A strut in a locking clamp pushes on the tip of an adjusting screw, and this part guides the strut's heel and holds the screw's nut. Datum: the screw's axis, with y measured rearward from the clamp's pivot.

The heel is 6 mm thick with a 7.2 mm radius and a 4 mm cross pin, 12 mm long. In work its centre lies between y 110 and 125. It is put in from the front and must not fall out sideways, though the strut swings out on the side away from the handle. The nut has a 14.6 mm round plug, 4 mm long, and seats at y 136.

The handle is a 26.9 mm steel shank, 23.2 mm away axis to axis, with a steel ledge from y 78 to 131 to fix to. A 6 mm wide return spring pulls forward with up to 14 N from a point at y 74, 4.5 mm from the datum toward the handle.

Load: 3.2 kN rearward on the nut. Damp; 3,000 a year.

The heel needs a slot that is closed on three sides and half closed on the fourth. That is a folded section, so I stamp it from 2 mm DC01, which bends well and welds to the ledge. Bare, it would rust in the damp, so it is nickel-plated together with the handle after welding.

Inside it is 15 mm wide, and the floor leaves 0.3 mm behind the heel. Lips curl in to a gap of 6.9 mm, so the 6 mm strut can swing while the 12 mm pin stays behind them. The part runs 68 mm, from y 68 to the nut. Over its first 10 mm the cheeks stay straight, and a notch parts them from the lips so that each can be folded on its own.

The spring needs no extra piece: a 2.5 mm tab is lanced from the floor at the mouth and folded back through 120° as a hook. The floor has a 3 mm flat strip to take that bend.

The section is about 100 mm², so 3.2 kN makes a mean stress of 32 MPa.

CAD program (OpenSCAD, mm):

```openscad
// Channel. Along y, open toward -x: straight cheeks at the mouth, then lips that keep the strut's heel in.
//
// The screw's axis is x = z = 0, with the handle toward +x. y = 0 is the mouth, which is y 68 from the clamp's pivot.

$fn = 96;
eps = 0.01;

CHANNEL_T = 2;
CHANNEL_R = 7.5;
CHANNEL_L = 68;
FLOOR_W = 3;
FLOOR_R = CHANNEL_R - FLOOR_W / 2;
MOUTH_LEG = 9;
MOUTH_L = 10;
MOUTH_R = 4;
MOUTH_END_R = 1.5;
LIP_START = 19;
LIP_FLAT = 2;
LIP_ANGLE = 48;
LIP_LEG = 2.1;
TAB_W = 2.5;
TAB_R = 2;
TAB_ANGLE = 120;
TAB_LEG = 2.2;
TAB_K = 0.38;
TAB_BEND = TAB_ANGLE * PI / 180 * (TAB_R + TAB_K * CHANNEL_T);
TAB_Y = TAB_BEND + TAB_LEG;

// Across the channel: its inside (wall 0) or its outside.
module across(wall) {
    offset(r = FLOOR_R + wall) square(FLOOR_W, center = true);
}

module trough() {
    half = CHANNEL_R + CHANNEL_T;
    rotate([-90, 0, 0])
        linear_extrude(CHANNEL_L)
            intersection() {
                difference() {
                    across(CHANNEL_T);
                    across(0);
                }
                translate([0, -half - 1]) square([half + 1, 2 * half + 2]);
            }
}

function at(r, turn, along = 0) =
    [r * cos(turn) - along * sin(turn), r * sin(turn) + along * cos(turn)];

// A strip bent about the origin from the x axis toward y, with a straight leg after the bend.
// It starts eps before the bend, to run into the sheet that it continues.
module bent(radius, angle, leg) {
    outer = radius + CHANNEL_T;
    n = ceil($fn * angle / 360);
    polygon(concat(
        [[radius, -eps], [outer, -eps]],
        [for (i = [0:n]) at(outer, angle * i / n)],
        [at(outer, angle, leg), at(radius, angle, leg)],
        [for (i = [n:-1:0]) at(radius, angle * i / n)]
    ));
}

module cheek() {
    flat_y = LIP_START - CHANNEL_T;
    slope = atan2(MOUTH_LEG - LIP_FLAT, flat_y - MOUTH_L);
    translate([0, 0, CHANNEL_R])
        linear_extrude(CHANNEL_T) {
            translate([-LIP_FLAT, 0]) square([LIP_FLAT + eps, CHANNEL_L]);
            hull() {
                translate([-LIP_FLAT, 0]) square([LIP_FLAT + eps, flat_y]);
                translate([-MOUTH_LEG + MOUTH_R, MOUTH_L - MOUTH_R * tan(slope / 2)])
                    circle(MOUTH_R);
                translate([-MOUTH_LEG + MOUTH_END_R, MOUTH_END_R])
                    circle(MOUTH_END_R);
            }
        }
}

module lip() {
    translate([-LIP_FLAT, CHANNEL_L, 0])
        rotate([90, -90, 0])
            linear_extrude(CHANNEL_L - LIP_START)
                bent(CHANNEL_R, LIP_ANGLE, LIP_LEG);
}

module side() {
    cheek();
    lip();
}

module channel() {
    trough();
    for (m = [0, 1]) mirror([0, 0, m]) side();
}

// The spring's tab
module slot() {
    translate([CHANNEL_R - eps, -eps, -TAB_W / 2])
        cube([CHANNEL_T + 2 * eps, TAB_Y + eps, TAB_W]);
}

module tab() {
    translate([CHANNEL_R - TAB_R, TAB_Y, 0])
        mirror([0, 1, 0])
            linear_extrude(TAB_W, center = true)
                bent(TAB_R, TAB_ANGLE, TAB_LEG);
}

union() {
    difference() {
        channel();
        slot();
    }
    tab();
}
```
